Each spray nozzle of a drone hangs under a motor, with its tip 185 mm below the arm's axis, and the piece asked for here links it to a flexible joint that yields when the nozzle strikes a branch. The joint is a silicone sleeve of 11.4 mm bore ending 72.5 mm below the arm's axis, with the upper fitting's spigot reaching down to 42.5 mm inside it; the nozzle has a socket 12.8 mm in bore and 13 mm deep, its seat 45 mm above the tip, and is held by one 2.9 mm tapping screw 7 mm above the seat. Liquid travels in a separate hose; the link only carries the nozzle, in chemical mist, and 1,200 are needed a year.

No liquid flows through it, so a light tube is enough: 6061-T6, 12.7 mm outside to suit the nozzle's socket, with a 1.2 mm wall. It is sawn, drilled in a jig, grooved and coned on a lathe and anodised against the mist.

The nozzle's seat is 140 mm below the arm. I let the rod reach up to 50 mm, which makes it 90 mm long. It then sits 22.5 mm deep in the silicone, and 7.5 mm of sleeve stay empty below the spigot, where the joint can bend.

The sleeve stretches from 11.4 to 12.7 mm as it goes on. A groove 5 mm wide and 0.5 mm deep, centred 11.5 mm below the rod's top, lets the stretched rubber sink in behind an edge, so the rod does not slip out under shaking. The groove still leaves 0.7 mm of wall. One 2.3 mm hole, 7 mm from the lower end, takes the tapping screw.

A square top end would stand 0.65 mm proud of the sleeve's bore all round, and would catch and cut the silicone as it goes in. So a cone 1.5 mm long takes that end down to 11.2 mm, which enters the bore with 0.1 mm to spare all round; 0.45 mm of wall stay at the tip. The cone's edges are smoothed with abrasive cloth on the lathe, before anodising.

CAD program (CadQuery, mm):

```python
"""Drop rod. z = 0 is its lower end, 140 mm below the arm's axis, and z points up."""

import cadquery as cq

POD_BOTTOM = -17.5
ROD_NECK_H = 9
BARB_Z, BARB_W, BARB_D = (-8, -35), 5, 11.7  # the stretched joint sinks into a groove on spigot and rod, whose edge holds it
ROD_D, ROD_WALL, ROD_FROM, ROD_TO, ROD_SCREW = 12.7, 1.2, -50, -140, 7
ROD_CONE = 1.5  # the top end loses this much diameter over the same length, to enter the joint's 11.4 mm bore; smooth its edges


def spin(profile):
    """Revolves a half section of (diameter, z) about z."""
    return (
        cq.Workplane("XZ")
        .polyline([(d / 2, z) for d, z in profile])
        .close()
        .revolve(360, (0, 0), (0, 1))
    )


ROD_BORE = ROD_D - 2 * ROD_WALL
ROD_GROOVE_Z = POD_BOTTOM - ROD_NECK_H + BARB_Z[1] - ROD_TO
ROD_TOP = ROD_FROM - ROD_TO

drop = spin([
    (ROD_BORE, 0),
    (ROD_D, 0),
    (ROD_D, ROD_GROOVE_Z - BARB_W / 2),
    (BARB_D, ROD_GROOVE_Z - BARB_W / 2),
    (BARB_D, ROD_GROOVE_Z + BARB_W / 2),
    (ROD_D, ROD_GROOVE_Z + BARB_W / 2),
    (ROD_D, ROD_TOP - ROD_CONE),
    (ROD_D - ROD_CONE, ROD_TOP),
    (ROD_BORE, ROD_TOP),
])

# Screw hole through the +y wall only
screw_hole = cq.Workplane("XZ", origin=(0, 0, ROD_SCREW)).circle(2.3 / 2).extrude(-ROD_D)

result = drop.cut(screw_hole)
```
